A toy robot's white chest needs a strip of contrasting colour low on the belly, where it is seen from the front and knocked in falls; 100,000 are needed a year. With heights from the floor and widths from the middle plane, it lies on an arched face that stands 42 mm in front of the shell's split at 201 mm height and 44 mm at 209 mm, with half widths of 40 and 46 mm, and that has two 2.5 mm holes running straight back, 8 mm either side of the middle at 200 mm. The chest's hem is in the middle at 193.6 mm at the split and, through its draft, at 194.3 mm at the face, and a dark strip lies above, whose lower edge is level at 204.8 mm out to 13 mm and then rises through 208.5 mm at 22 mm out to 214 mm at 31 mm out.

The strip only has to look right, stay on and follow a curved face, so it is a thin moulding in blue ABS, coloured right through so that knocks don't show.

It is 1.3 mm thick and follows the chest at a distance of 0.1 mm, which leaves room for glue. The middle 24 mm stands another 0.8 mm proud, to break up the band. In the middle it runs from 195.4 to 204.6 mm: 0.2 mm under the dark strip and 1.1 mm above the hem at the face. Its ends sweep up beside the dark strip to 37 mm from the middle.

Two 2.4 mm pegs enter the 2.5 mm holes and place it while the glue sets. Pegs and edges all run straight back, in the direction of the mould's opening, so the curved band needs no slide.

The model, in CadQuery:

```python
"""Lower belly insert. X runs across from the middle plane, Y is the height above the floor, and Z runs forward from the
chest shell's split, which is the parting plane below."""

import math
import cadquery as cq

DRAFT = 1
FAR = 60  # beyond the deepest shell
ROUND_BOW = ((1, 0), (1, 0.45), (0.765, 0.9), (0.295, 1.2))  # control points of a quarter ellipse
SECTIONS = 20


def both(half):
    """A symmetric outline from its +X half."""
    return [*half, *((-x, y) for x, y in reversed(half) if x)]


def pairs(spots):
    return [(side * x, y) for x, y in spots for side in (1, -1)]


def centred(rows):
    return [(height, -half, half, depth, full) for height, half, depth, full in rows]


WAIST_Z = 190
CHEST_ROWS = centred([(192, 27, 37.5, 0.45), (201, 40, 42, 0.45), (209, 46, 44, 0.52), (222, 48.5, 48.5, 0.5), (238, 50, 46.5, 0.45), (250, 48, 42, 0.35), (260, 42, 33, 0.3), (270, 30, 19, 0.2)])
BELLY_BLUE = both([(0, 195.4), (13, 195.4), (24.5, 200.8), (37, 209.6), (31.4, 213.8), (22.1, 208.3), (13, 204.6), (0, 204.6)])
INSERT_T, INSERT_PEG_D = 1.3, 2.4
BLUE_PEGS = pairs([(8, 200)])


def tan(angle):
    return math.tan(math.radians(angle))


def window(points, base):
    """A straight prism on an outline, from base to beyond the shell."""
    return cq.Workplane("XY", origin=(0, 0, base)).polyline(points).close().extrude(FAR - base)


def row_at(rows, s):
    """The row at s, on curves through the given rows that never overshoot them."""
    rates = [[(v - u) / (b[0] - a[0]) for u, v in zip(a, b)] for a, b in zip(rows, rows[1:])]
    slopes = [rates[0], *([2 * p * q / (p + q) if p * q > 0 else 0 for p, q in zip(a, b)] for a, b in zip(rates, rates[1:])), rates[-1]]
    k = sum(s > row[0] for row in rows[1:-1])
    step = rows[k + 1][0] - rows[k][0]
    f = (s - rows[k][0]) / step
    return [(1 + 2 * f) * (1 - f) ** 2 * a + f * (1 - f) ** 2 * step * p + f * f * (3 - 2 * f) * b + f * f * (f - 1) * step * q
            for a, b, p, q in zip(rows[k], rows[k + 1], slopes[k], slopes[k + 1])]


def bow(s, x0, x1, depth, full, tilt):
    """One section of a hull: an arch from x0 to x1; full is 0 for an ellipse and 1 for nearly square."""
    quarter = [(u + (1 - u) * full, v + (1.2 - v) * full * bool(v)) for u, v in ROUND_BOW]
    crown = sum(math.comb(7, k) * v for k, (u, v) in enumerate(quarter)) / 64
    points = []
    for u, v in both(quarter):
        rise = (depth + 1) * v / crown
        points.append(cq.Vector((x0 + x1) / 2 + u * ((x1 - x0) / 2 - (rise - 1) * tan(DRAFT)), s + (rise - 1) * tilt, rise - 1))
    return cq.Wire.assembleEdges([cq.Edge.makeBezier(points), cq.Edge.makeLine(points[-1], points[0])])


def hull(rows, t):
    """A smooth half body along Y through rows (y, x0, x1, depth, full), less t all round, with drafted ends."""
    first, last = rows[0][0], rows[-1][0]
    sections = []
    for k in range(SECTIONS):
        s = first + (last - first) * k / (SECTIONS - 1)
        (_, x0, x1, depth, full), before, after = row_at(rows, s), row_at(rows, s - 0.5), row_at(rows, s + 0.5)
        less = [t * min(math.hypot(1, b - a), 2) for a, b in zip(before, after)]
        tilt = tan(DRAFT) * (first + last - 2 * s) / (last - first)
        sections.append(bow(s, x0 + less[1], x1 - less[2], depth - less[3], full, tilt))
    return cq.Workplane(obj=cq.Solid.makeLoft(sections))


def belly_insert(outline, pegs):
    rows = CHEST_ROWS
    middle = [(-12, WAIST_Z + 4), (12, WAIST_Z + 4), (12, 220), (-12, 220)]
    band = (
        hull(rows, -0.1 - INSERT_T)
        .union(hull(rows, -0.9 - INSERT_T).intersect(window(middle, 14)))  # raised middle
        .intersect(window(outline, 15))
        .cut(hull(rows, -0.1))
    )
    for x, y in pegs:
        face = row_at(rows, y)[3]
        band = band.union(cq.Workplane("XY", origin=(x, y, face - 3)).circle(INSERT_PEG_D / 2).extrude(3.7))
    return band


result = belly_insert(BELLY_BLUE, BLUE_PEGS)
```
